A sheet steel console, 462 mm long and 98 mm deep, is screwed onto the top of a machine's painted steel arm. This part lies between them.

- Datum: the console's lower front left corner; x along the arm, y to the rear. The arm's front face is at y = 0 and its rear face at y = 69.85. The arm's long edges are rounded to R7, and the console's lower front edge to R3.
- Three M5 screws pass down into the arm at x = 20, 195 and 442, all at y = 35.
- Cables and air tubes come up through 30 mm holes in the arm and the console's floor, both centred on x = 288, y = 35. The holes have bare cut edges, and the bundle may lean on them.
- The paint must not be rubbed through, and the part shouldn't be seen from the front.
- Oil mist and lint are possible.
- Needed: 300 a year.

The pad is cut from 2 mm NBR sheet, which bears oil and yields enough to bed the console evenly on the paint. A laser cuts outline and holes in one go, so 300 a year need no die.

It measures 458 × 48.9 mm. It ends 2 mm inside the console at both ends, 15 mm behind the arm's front face and 6 mm before its rear face. The front edge lies so far back because the steel edges above and below are rounded: at 3 mm behind the face it would show between them to anyone who looks down at less than about 50°. At 15 mm it shows only to an eye almost level with the 2 mm gap.

The three screw holes are 6 mm, an easy fit for M5. The cable hole is 26 mm, smaller than the 30 mm holes in the steel. A rubber rim of 2 mm therefore stands in all round, and the bundle leans on it first. Where the bundle passes at a slant it can still touch the steel, and needs a sleeve.

The part in OpenSCAD (millimetres):

```openscad
// Console pad.

$fn = 96;

TUBE_H = 69.85;
CONSOLE_WAY_D = 30;
CONSOLE_W = 462;
CONSOLE_PAD = 2;
CONSOLE_SCREWS = [for (x = [20, 195, 442]) [x, 35]];
CONSOLE_WAY = [288, 35];

eps = 0.01;

module holes(d, places, depth) {
    for (at = places)
        translate([at[0], at[1], -depth - eps])
            cylinder(d = d, h = depth + 2 * eps);
}

difference() {
    translate([2, 15, -CONSOLE_PAD])  // the front edge lies well behind the rounded steel edges, out of sight unless the eye is almost level with the gap
        cube([CONSOLE_W - 4, TUBE_H - 21, CONSOLE_PAD]);
    holes(6, CONSOLE_SCREWS, CONSOLE_PAD);
    holes(CONSOLE_WAY_D - 4, [CONSOLE_WAY], CONSOLE_PAD);  // its rim keeps the cables off the steel
}
```
